Between the body and tank of a spraying aircraft, one carrier holds two batteries and hangs the tank. Zero is the aircraft's centre, y forward. Each battery is 76 × 190 mm and 63 mm high, weighs 1.93 kg, lies at x = ±39, y = −30 mm on a 2 mm pad, slides in from the tail and is strapped down; 3 mm rubber lines every stop. The full tank, about 11.5 kg, hangs on M5 screws at x = ±112, y = ±39 and ±71 mm. Four 20 mm legs, leaning 23 degrees, pass through at x = ±161, y = ±62 mm; their fittings stand on top, with M3 screws at x = ±149 and ±169, y = ±50.5 and ±73.5 mm. The body is 81 mm above the carrier's top. A normal landing adds about 1,000 N. 200 a year.

Everything bolts to one level, so I use one 4 mm sheet of 5052-H32, laser cut, bent and anodised. The alloy bends at a 6 mm radius without cracking.

Four wings reach out to the legs. Each takes about 290 N in a landing, weight included, over 37 mm from the tank's screws to the leg fitting's. The tank's screws stand in one row across each wing and let the sheet tilt, so I count only the leg end as held. That is 10.7 N m. A 3 mm sheet has 43 mm³ at the screw holes: 250 MPa against a yield of 193, so a normal landing would bend the wings. At 4 mm it is 76 mm³ and 141 MPa. A landing much harder than that would still bend it. The extra millimetre costs about 120 g and lies underneath: as the legs lean, a higher top would shift their screw holes. So the top keeps its level, and the tank hangs 1 mm lower, which its hoses allow.

A lip, 140 mm wide, stops the packs at y = 68 mm, which leaves 3 mm for rubber. Two guides 44 mm long at the tail end, 161 mm apart, steer them in. All three stand 17 mm above the floor, with relief slots where their bends end within the sheet. Slots beside the packs take two straps, and six windows save about 120 g.

CAD program (CadQuery, mm):

```python
"""Battery tray."""

from math import radians, sqrt, tan
import cadquery as cq

M3_CLEAR = 3.2
M5_CLEAR = 5.3
SKID_X = 288
FOAM_D = 32
LEG_Y = 62
LEG_LEAN = 23
LEG_D = 20
LEG_SCREWS = [(x, y) for x in (-11.5, 8.5) for y in (-11.5, 11.5)]
SKID_Z = FOAM_D / 2
HANGERS = [(x, y) for x in (-112, 112) for y in (-71, -39, 39, 71)]  # close to the side walls, which take the weight
TRAY_T, TRAY_WINGS, TRAY_NOTCH, TRAY_FRONT = 4, (176, 79), (45, 44), -128  # a normal landing would bend 3 mm wings
TRAY_WINDOW, TRAY_WINDOWS = (46, 42), [(x, y) for x in (-38, 38) for y in (-94, -36, 26)]
TRAY_BEND, TRAY_RIM, TRAY_RELIEF, LIP_W, GUIDE_L = 6, 21, 5, 140, 44
STRAP_YS, STRAP_W, STRAP_T = (-58, 14), 20, 1.2
PACK = (76, 190, 63)
PACK_X = 39
PACK_Y = -30
BUFFER = (3, 40, 10)
PACK_PLAY = 0.5
LIP_Y, GUIDE_X = PACK_Y + PACK[1] / 2 + BUFFER[0], PACK_X + PACK[0] / 2 + BUFFER[0] + PACK_PLAY
STRAP_X = PACK_X + PACK[0] / 2 + STRAP_T / 2
TRAY_TOP = 317  # above the ground; the leg fittings stand at this level, and the tank hangs below the sheet


def leg_x(z):
    return SKID_X - (z - SKID_Z) * tan(radians(LEG_LEAN))


def leg_screw_holes(z, way):
    """Screw holes of the four leg sockets that stand on (1) or hang under (-1) the height z."""
    return [(sx * (leg_x(z) + way * x), sy * LEG_Y + y) for sx in (-1, 1) for sy in (-1, 1) for x, y in LEG_SCREWS]


def tray_floor():
    """The tray up to where its three bends begin."""
    bend_x, bend_y = GUIDE_X - TRAY_BEND, LIP_Y - TRAY_BEND
    front = (
        cq.Workplane("XY")
        .box(2 * bend_x, -TRAY_FRONT, TRAY_T, centered=(True, False, False))
        .translate((0, TRAY_FRONT, 0))
    )
    windows = (
        cq.Workplane("XY")
        .pushPoints(TRAY_WINDOWS)
        .rect(*TRAY_WINDOW)
        .extrude(TRAY_T)
        .edges("|Z")
        .fillet(8)
    )
    return (
        cq.Workplane("XY")
        .rect(2 * TRAY_WINGS[0], 2 * TRAY_WINGS[1])
        .extrude(TRAY_T)
        .pushPoints([(-TRAY_WINGS[0], 0), (TRAY_WINGS[0], 0)])
        .rect(2 * TRAY_NOTCH[0], 2 * TRAY_NOTCH[1])
        .cutBlind(TRAY_T)
        .edges("|Z")
        .fillet(6)
        .union(front)
        .pushPoints([(0, bend_y + TRAY_RIM / 2)])
        .rect(LIP_W, TRAY_RIM)
        .cutBlind(TRAY_T)
        # reliefs at the bends' ends
        .pushPoints([(side * (LIP_W + TRAY_RELIEF) / 2, bend_y + TRAY_RIM / 2) for side in (-1, 1)])
        .slot2D(TRAY_RIM + 1 + TRAY_RELIEF, TRAY_RELIEF, 90)
        .cutBlind(TRAY_T)
        .pushPoints([(side * (bend_x + TRAY_RIM / 2), TRAY_FRONT + GUIDE_L + TRAY_RELIEF / 2) for side in (-1, 1)])
        .slot2D(TRAY_RIM + 1 + TRAY_RELIEF, TRAY_RELIEF)
        .cutBlind(TRAY_T)
        .pushPoints(leg_screw_holes(TRAY_TOP, 1))
        .circle(M3_CLEAR / 2)
        .cutBlind(TRAY_T)
        .pushPoints(HANGERS)
        .circle(M5_CLEAR / 2)
        .cutBlind(TRAY_T)
        .pushPoints([(sx * leg_x(TRAY_TOP - TRAY_T / 2), sy * LEG_Y) for sx in (-1, 1) for sy in (-1, 1)])
        .slot2D(LEG_D + 4, LEG_D + 0.5)
        .cutBlind(TRAY_T)
        .pushPoints([(x, y) for x in (-STRAP_X, STRAP_X) for y in STRAP_YS])
        .slot2D(STRAP_W + 4, 3.5, 90)
        .cutBlind(TRAY_T)
        .cut(windows)
    )


def tray_rim(length):
    """A bent-up edge, from where its bend begins."""
    outer = TRAY_BEND + TRAY_T
    s = sqrt(0.5)
    return (
        cq.Workplane("XZ")
        .moveTo(0, 0)
        .threePointArc((outer * s, outer - outer * s), (outer, outer))
        .lineTo(outer, TRAY_RIM)
        .lineTo(TRAY_BEND, TRAY_RIM)
        .lineTo(TRAY_BEND, outer)
        .threePointArc((TRAY_BEND * s, outer - TRAY_BEND * s), (0, TRAY_T))
        .close()
        .extrude(length / 2, both=True)
    )


TRAY_EDGES = [*[((s * (GUIDE_X - TRAY_BEND), TRAY_FRONT + GUIDE_L / 2), 90 - 90 * s, GUIDE_L) for s in (-1, 1)], ((0, LIP_Y - TRAY_BEND), 90, LIP_W)]

tray = tray_floor()
for middle, angle, length in TRAY_EDGES:
    tray = tray.union(tray_rim(length).rotate((0, 0, 0), (0, 0, 1), angle).translate((*middle, 0)))

result = tray
```
